This is the receiver of a bench-top vacuum filtration set: it must hold 2000 mL of solvent, show its level, and leave at least 50 mm of air below a 16 mm drip tube on its axis, past which air leaves. Measured down from the top of the neck, an NS 45/40 ground socket seats over the first 40 mm (41 mm across at the top, 45 mm at the bottom) and the drip tube ends at 37 mm; the top itself may stand up to 300 mm above the bench. It sees full vacuum, 1 bar, which also pulls the socket down with 160 N, must stand free at a 5° lean when empty with 1.5 kg centred 130 mm above its neck, meets acetonitrile and alcohols, and is autoclaved at 121 °C in a chamber of 230 mm bore, with 6,000 needed a year.

Solvents, steam and a visible level call for borosilicate glass. A cone puts the width at the bench: 175 mm across, 270 mm high, on a foot ring of 67 mm radius.

Vacuum loads the floor hardest. Flat, 6 mm thick and clamped at a 70 mm radius, it would see 0.75 × 0.1 × 70² / 6² = 10 MPa, more than I allow glass for long. So the 6 mm floor is domed up by 9 mm, and the heel is rounded to 20 mm outside. The side is about 3 mm thick.

The body is blown in a mould, which suits the round corners. The neck is then tooled, and the cone is ground after annealing, 45 mm at its wide end with a 1:10 taper. About 3 mm of plain neck lies below it, so that a slightly wide socket still seats on the taper before it reaches the bead. The neck's bore is at least 34 mm, which leaves 9 mm round the drip tube for air.

The model, in OpenSCAD:

```openscad
// Flask. Z runs up from the bench at 0; the top of the neck, from which the brief measures down, is at z = 270.

$fn = 180;

JOINT_R = 22.5;
JOINT_L = 40;
JOINT_TIP_R = JOINT_R - JOINT_L / 20;
JOINT_Z = 230;
JOINT_SINK = 3;  // room under the socket, so that a wide one still seats on the taper
FLASK_HEEL_R = 95;  // where the side would meet the bench
FLASK_HEEL = 20;  // the radius that rounds it
FLASK_THROAT_R = 24;
FLASK_THROAT_Z = 218;
FLASK_BEAD_R = 25;
FLASK_WALL = 3;
FLASK_FLOOR = 6;  // the floor is heavy and domed against vacuum
FLASK_PUNT = 9;
PUNT_CORNER = 29;  // the dome and the ring that it stands on
PUNT_R = 190;
RING_R = 62;
RING_ROUND = 20;
FLASK_BORE_R = 17;

function xy(p) = [p[0], p[1]];
function unit(v) = v / norm(v);

// Points of the arc of radius r that rounds corner p between its neighbours a and b.
function rounded(a, p, b, r) =
    let (u = unit(a - p),
         v = unit(b - p),
         half = acos(u * v) / 2,
         centre = p + unit(u + v) * r / sin(half),
         start = p + u * r / tan(half) - centre,
         from = atan2(start[1], start[0]),
         turn = (u[0] * v[1] - u[1] * v[0] < 0 ? 1 : -1) * (180 - 2 * half),
         steps = max(4, ceil(abs(turn) * $fn / 360)))
    [for (i = [0:steps])
        centre + r * [cos(from + turn * i / steps), sin(from + turn * i / steps)]];

// A flat face through [x, y] corners; [x, y, r] rounds that corner.
module outline(points) {
    n = len(points);
    polygon([
        for (i = [0:n - 1])
            let (p = points[i])
            each len(p) == 3
                ? rounded(xy(points[(i + n - 1) % n]), xy(p), xy(points[(i + 1) % n]), p[2])
                : [p]
    ]);
}

// The solid that an [r, z] profile sweeps about Z, closed to the axis at its end.
module turned(profile) {
    rotate_extrude()
        outline(concat(profile, [[0, profile[len(profile) - 1][1]]]));
}

// Outside and room of the flask.
top = JOINT_Z + JOINT_L;
bead = JOINT_Z - JOINT_SINK;
outside = [
    [0, FLASK_PUNT],
    [PUNT_CORNER, FLASK_PUNT, PUNT_R],
    [RING_R, 0, RING_ROUND],
    [FLASK_HEEL_R, 0, FLASK_HEEL],
    [FLASK_THROAT_R, FLASK_THROAT_Z, 4],
    [FLASK_BEAD_R, bead - 5.5, 3],
    [FLASK_BEAD_R, bead - 2, 2],
    [JOINT_R, bead - 0.6, 1],
    [JOINT_R, JOINT_Z],
    [JOINT_TIP_R, top, 1],
    [FLASK_BORE_R, top]
];
floor_z = FLASK_FLOOR + FLASK_PUNT;
room = [
    [0, floor_z],
    [PUNT_CORNER, floor_z, PUNT_R],
    [RING_R, FLASK_FLOOR, RING_ROUND],
    [FLASK_HEEL_R - FLASK_WALL - 2.2, FLASK_FLOOR, FLASK_HEEL - 3],
    [FLASK_THROAT_R - FLASK_WALL, FLASK_THROAT_Z - 1, 8],
    [FLASK_BORE_R + 2, bead, 10],
    [FLASK_BORE_R, top - 0.7, 1],
    [FLASK_BORE_R + 1.7, top + 1]
];

difference() {
    turned(outside);
    turned(room);
}
```
